A gel imaging cabinet has a drawer with a box of ultraviolet tubes. This part closes the box round a glass window and forms the stage on which wet gels are laid. Datum: x from the box's middle, y back from its front face, heights from the stage surface.

- Box outside: 357 wide, 290 deep. Its side walls end 3.5 mm below the stage, its end walls 6 mm below.
- Glass: 270 x 260 mm, centred at y 138, flush with the stage, with a 1 mm sealant joint all round. A stainless rim that frames it is joined to this part's underside. A ledge welded under the rim rests on the box's end walls and carries the stage.
- M4 threads in both box sides at y 50 and 240, 12 mm below the stage.
- Drawer slides beside the box begin 20.5 mm below the stage; a fixed wall stands 6 mm behind the box. The drawer's front plate stands 8 mm before the box on spacers, which begin 19 mm below the stage.
- Load: a 1.5 kg sample, slid on by hand.
- Spilt buffer runs off outside the box. Rinsed with water, wiped with 70% ethanol.
- Comes off for tube changes with one hand tool.
- 1,000 a year.

The stage must stay flat and clean under wet gels, keep buffer off the tubes and come off easily. It is 1.5 mm stainless 304, laser cut, folded, welded at the corners and passivated: there is no paint for sliding trays to scratch, and it welds to the stainless rim.

The top is 361.2 x 294.2 mm. Its 272 x 262 mm opening leaves the 1 mm joint round the glass.

Skirts on all four sides stand 0.6 mm off the box and reach 18 mm below the stage. They lap the end walls by 12 mm and the side walls by 14.5 mm, so liquid drips outside, and they stop 2.5 mm above the slides and 1 mm above the front plate's spacers.

Two 5.5 mm holes in each side skirt take M4 screws. The 0.75 mm of play all round takes up the scatter of the folds, and the stage itself has no screw heads.

The skirts meet at the corners, and each corner is welded shut over its full 18 mm and ground smooth to a 3 mm radius, ahead of passivating. An open 4 mm relief to free the bends would go right through the stage and reach 1.9 mm in over the box, so buffer could run in to the tubes.

CAD program (build123d, mm):

```python
"""Stage cover. The box's front face is at y = -30, the stage surface at z = 220."""

from build123d import *

LOW = (Align.CENTER, Align.CENTER, Align.MIN)

SHEET = 1.5
FOAM = 5
SQUEEZE = 1.5
M5 = 5.5
JAMB_Y = -32
BEAD_H = 2.5
PLATE_Y = JAMB_Y - BEAD_H - FOAM + SQUEEZE  # back of the drawer's front plate
TRAY_X = 178.5
TRAY_FRONT = PLATE_Y + 8
TRAY_BACK = 260
STAGE_Z = 220
SKIRT, SKIRT_GAP = 18, 0.6  # the cover laps the box all round
FIELD = (260, 250)
FIELD_Y = 108
GLASS_LAP = 5
JOINT = 1
COVER_SCREW_Y, COVER_SCREW_Z = (20, 210), STAGE_Z - 12


def holes(plane, points, d, depth):
    """Round holes that reach depth to both sides of a plane."""
    with BuildPart() as p:
        with Locations(plane), Locations(*points):
            Cylinder(d / 2, 2 * depth)
    return p.part


def rounded(corners, both=False):
    """A polygon from corners (x, y, radius); both: with their mirror images."""
    corners = [*corners, *[(-x, y, r) for x, y, r in corners[::-1] if both]]
    with BuildSketch() as s:
        Polygon(*[c[:2] for c in corners], align=None)
        for x, y, r in corners:
            if r:
                fillet(s.vertices().sort_by_distance((x, y))[0], r)
    return s.sketch.face()


def frame(x, z, width, height, out=0, radius=6):
    """A rounded rectangle, grown by out."""
    return rounded([(x + a * (width / 2 + out), z + b * (height / 2 + out), radius + out) for a, b in ((-1, -1), (1, -1), (1, 1), (-1, 1))])


def over_box(out, top, radius):
    """A block that laps the box by out all round, from the skirts' edge up to top, with rounded bends and corners."""
    with BuildPart() as p:
        with Locations((0, (TRAY_FRONT + TRAY_BACK) / 2, STAGE_Z - SKIRT)):
            Box(2 * (TRAY_X + out), TRAY_BACK - TRAY_FRONT + 2 * out, top - STAGE_Z + SKIRT, align=LOW)
        fillet([e for e in p.edges() if (e @ 0.5).Z > STAGE_Z - SKIRT + radius], radius)
    return p.part


def window(out=0):
    """The lit field, grown by out."""
    return frame(0, FIELD_Y, *FIELD, out, 3)


out = SKIRT_GAP + SHEET
with BuildPart() as p:
    # folded; the skirts meet at the corners, welded shut and ground smooth to keep buffer out
    add(over_box(out, STAGE_Z, 2 * SHEET))
    add(over_box(SKIRT_GAP, STAGE_Z - SHEET, SHEET), mode=Mode.SUBTRACT)
    with BuildSketch(Plane.XY.offset(STAGE_Z)):
        add(window(GLASS_LAP + JOINT))
    extrude(amount=-SHEET, mode=Mode.SUBTRACT)
    add(holes(Plane.YZ, [(y, COVER_SCREW_Z) for y in COVER_SCREW_Y], M5, TRAY_X + out), mode=Mode.SUBTRACT)

result = p.part
```
